A servo motor turns a robot's base gear through an HTD 5M belt, 9 mm wide, and this pulley sits on the gear's hollow input shaft. The motor's pulley has 30 teeth and flanges; the stage must reduce by 1.6. From the shaft's end face, which is the datum, the belt's middle runs 1 mm outward. The shaft is Ø42 outside and Ø29 inside, with six M3 threads, 5.5 mm deep, on a 35.5 mm circle in its end. It stands 6 mm out of the gear's fixed housing, which is Ø90. A tube of Ø27, which turns only with the arm, passes through the middle and must not be touched. The motor peaks at 3.8 N m, so the pulley transmits up to 6.1 N m, at about 3,500 rpm, in a dry closed base. The yearly need is 400.

30 × 1.6 gives 48 teeth, an outside of Ø75.25 mm and a belt pull of 6.1 / 0.038 = 160 N. The pulley is turned from 7075-T6, which keeps the fast input light, and its tooth gaps are milled.

The belt's middle is almost level with the shaft's end, so the pulley reaches back over the shaft. A Ø42 recess, 4.5 mm deep, centres it there and leaves 1.5 mm to the gear's housing. A 3.5 mm web bears on the end face, and M3 × 8 screws reach 4.5 mm into the threads. They carry 6.1 / (6 × 0.0178) = 57 N each. A second recess, 3 mm deep, sinks their heads flush.

The web's Ø29 bore leaves 1 mm round the tube in the middle. The face is 11 mm wide for a 9 mm belt and has no flanges, because the motor's pulley guides the belt and an endless belt can then be slipped on from the side.

The part in build123d (millimetres):

```python
"""J1 pulley. z = 0 is the shaft's end face; outward, away from the gear, is -z."""

import math
from collections import namedtuple
from functools import cache
from build123d import *

FRONT = (1, 0, 0)
FAR = (0, 1, 0)
UP = (0, 0, 1)
PITCH = {2: 0.4, 2.5: 0.45, 3: 0.5, 4: 0.7, 5: 0.8, 6: 1, 16: 1.5, 22: 1, 42: 1.5}
CLEARANCE = {2: 2.4, 2.5: 2.9, 3: 3.4, 4: 4.5, 5: 5.5, 10: 11}
DRILL_POINT = math.tan(math.radians(20))  # of a 140 degree drill
LEAD_IN = 0.5
Cut = namedtuple("Cut", "kind out points d depth")


def facing(point, out):
    """A place at the point, with its z along out."""
    return Plane(point, x_dir=FAR if abs(out[0]) > 0.01 else FRONT, z_dir=out).location


def ring(centre, out, circle, count, start=0):
    """The points of a bolt circle."""
    return [tuple((facing(centre, out) * Rot(0, 0, start + 360 * k / count) * Pos(circle / 2, 0, 0)).position) for k in range(count)]


Reducer = namedtuple("Reducer", "flange_d flange_t circle count screw body_d depth neck out_z out_d out_circle out_count out_screw "
                                "in_z in_d in_circle in_count in_screw shaft_d bore grams")
SIZE_25 = Reducer(115, 9, 102, 12, 4, 90, 27.5, 7, 21, 76, 57, 12, 4, -33.5, 42, 35.5, 6, 3, 35, 29, (1430, 450, 200))
SIZE_20 = Reducer(95, 8, 84, 12, 3, 74, 25.5, 7, 19, 62, 46, 8, 4, -31.5, 34, 27.5, 6, 3, 26, 21, (938, 276, 120))
SIZE_17 = Reducer(84, 7, 74, 12, 3, 64, 28.5, 7, 20, 54, 40, 12, 3, -35.5, 32, 25.5, 6, 3, 24, 19, (680, 210, 110))
SIZE_14 = Reducer(70, 4, 63, 6, 3, 54, 0, 6.5, 17.5, 48, 40, 12, 3, -0.7, 48, 0, 0, 0, 33, 8, (110, 80, 25))  # open: in_d is the recess for a cap, shaft_d its wave generator
Motor = namedtuple("Motor", "watts frame corner_d length flange_t pilot_d pilot_h circle screw shaft_d shaft_length notch torque amps grams")
MOTOR_400 = Motor(400, 60, 80, 120, 6, 50, 3, 70, 4, 14, 30, 14, 1.27, 2.8, 1600)
MOTOR_200 = Motor(200, 60, 80, 101, 6, 50, 3, 70, 4, 14, 30, 14, 0.64, 1.5, 1200)
MOTOR_100 = Motor(100, 40, 54, 95, 5, 30, 2.5, 46, 3, 8, 24, 11, 0.32, 1.0, 640)
MOTOR_50 = Motor(50, 40, 54, 80, 5, 30, 2.5, 46, 3, 8, 19, 11, 0.16, 0.6, 500)
Belt = namedtuple("Belt", "pitch width back land groove_depth groove_r tip_r face flange_t hub_length")
HTD_5M = Belt(5, 9, 1.15, 0.57, 2.2, 1.65, 0.6, 11, 1, 8)
HTD_3M = Belt(3, 6, 0.8, 0.38, 1.3, 1.05, 0.3, 7, 0.8, 6)
Stage = namedtuple("Stage", "reducer ratio motor belt teeth driven driver width recess web stand_off hub_outward")
STAGES = {
    "J1": Stage(SIZE_25, 50, MOTOR_400, HTD_5M, 74, 48, 30, 11, 4.5, 3.5, 12, True),
    "J2": Stage(SIZE_25, 100, MOTOR_400, HTD_5M, 88, 36, 30, 11, 4.5, 3.5, 23.5, False),
    "J3": Stage(SIZE_20, 100, MOTOR_200, HTD_5M, 94, 28, 25, 11, 4.5, 3.5, 23.5, False),
    "J4": Stage(SIZE_17, 50, MOTOR_100, HTD_3M, 75, 48, 30, 8, 4.5, 3.5, 17, False),
    "J5": Stage(SIZE_14, 100, MOTOR_50, HTD_3M, 117, 26, 25, 6.6, 0, 0, 8.5, True),
}


def pitch_radius(belt, teeth):
    return teeth * belt.pitch / (2 * math.pi)


def turned(profile):
    """The sketch of a turned section, (radius, z) round its outline."""
    with BuildSketch(Plane.XZ) as section:
        with BuildLine():
            Polyline(*[p for p, before in zip(profile, profile[-1:] + profile) if math.dist(p, before) > 1e-6], close=True)
        make_face()
    return section.sketch


def tap_drill_depth(d, depth):
    return depth + 3 * PITCH[d]


@cache
def cut_shape(kind, d, depth):
    """What one machined feature takes away, its mouth at the origin."""
    r = d / 2
    if kind in ("tap", "ream"):
        core, deep = (r - PITCH[d] / 2, tap_drill_depth(d, depth)) if kind == "tap" else (r - 0.1, depth + 1)
        profile = [(r, 0.01), (r, -depth), (core, -depth), (core, -deep), (0, -deep - DRILL_POINT * core)]
    elif kind == "fit":
        profile = [(r + LEAD_IN + 0.01, 0.01), (r, -LEAD_IN), (r, -depth), (0, -depth)]
    else:
        profile = [(r, 0.01), (r, -depth), (0, -depth - DRILL_POINT * r * (kind == "drill"))]
    with BuildPart() as tool:
        revolve(turned([(0, 0.01), *profile]), Axis.Z)
    return tool.part


def machine(cuts):
    """Bores, seats, holes and threads in the part that is being built."""
    add([facing(p, cut.out) * cut_shape(cut.kind, cut.d, cut.depth) for cut in cuts.values() for p in cut.points], mode=Mode.SUBTRACT)


Round = namedtuple("Round", "start outside inside grooves", defaults=[()])
EDGE_BREAK = 0.3


def stepped(start, steps, metal=-1):
    """The line of a stepped shaft (metal -1) or bore (1) as (radius, z), with its standing edges chamfered."""
    line = []
    for k, (d, end) in enumerate(steps):
        for z, way, other in ((steps[k - 1][1] if k else start, 1, k - 1), (end, -1, k + 1)):
            standing = d and (not 0 <= other < len(steps) or (steps[other][0] - d) * metal > 1.5)
            line += [(d / 2 + metal * EDGE_BREAK, z), (d / 2, z + way * EDGE_BREAK)][::way] if standing else [(d / 2, z)]
    return line


def round_section(shape):
    inside = shape.inside or [(0, shape.outside[-1][1])]
    line = stepped(shape.start, shape.outside) + stepped(shape.start, inside, 1)[::-1]
    return turned(line)


def screw_holes(z, circle, count, screw, depth, start=0):
    return Cut("drill", UP, ring((0, 0, z), UP, circle, count, start), CLEARANCE[screw], depth + 0.3)


def pulley_diameter(belt, teeth):
    return round(2 * (pitch_radius(belt, teeth) - belt.land), 2)


def groove_flank(belt, teeth):
    """One side of the groove that lies on +x: the centres of its root and tip arcs, where these meet, and where the tip arc runs into the rim."""
    rim = pulley_diameter(belt, teeth) / 2
    root, reach, apart = Vector(rim - belt.groove_depth + belt.groove_r, 0), rim - belt.tip_r, belt.groove_r + belt.tip_r
    x = (root.X ** 2 + reach ** 2 - apart ** 2) / (2 * root.X)
    tip = Vector(x, math.sqrt(reach ** 2 - x ** 2))
    return root, tip, root + (tip - root) * belt.groove_r / apart, tip * rim / reach


def grooves(belt, teeth, z):
    """The HTD grooves of a timing pulley: a round root that flares into rounded tips."""
    _, _, flank, land = groove_flank(belt, teeth)
    with BuildSketch() as gap:
        with BuildLine():
            RadiusArc((flank.X, -flank.Y), flank, belt.groove_r)
            for side in (-1, 1):
                RadiusArc((land.X, side * land.Y), (flank.X, side * flank.Y), side * belt.tip_r)
            Polyline(land, (land.X + 1, land.Y), (land.X + 1, -land.Y), (land.X, -land.Y))
        make_face()
    with BuildSketch(Plane.XY.offset(z)) as gaps:
        with PolarLocations(0, teeth):
            add(gap.sketch)
    return gaps.sketch


def pulley_blank(joint):
    """A reducer's pulley; z = 0 bears on the input shaft's end"""
    stage, unit = STAGES[joint], STAGES[joint].reducer
    inside = [(unit.in_circle + unit.in_screw + 3.5, -stage.web), (unit.bore, 0), (unit.in_d, stage.recess)]
    start = stage.recess - stage.width
    return Round(start, [(pulley_diameter(stage.belt, stage.driven), stage.recess)], [step for step in inside if step[1] > start])


def pulley_cuts(joint):
    unit = STAGES[joint].reducer
    return {"screw holes": screw_holes(0, unit.in_circle, unit.in_count, unit.in_screw, STAGES[joint].web)}


def toothed(blank, stage, cuts):
    with BuildPart() as pulley:
        revolve(round_section(blank), Axis.Z)
        extrude(grooves(stage.belt, stage.driven, blank.start), stage.width, mode=Mode.SUBTRACT)
        machine(cuts)
    return pulley.part


joint = "J1"

result = toothed(pulley_blank(joint), STAGES[joint], pulley_cuts(joint))
```
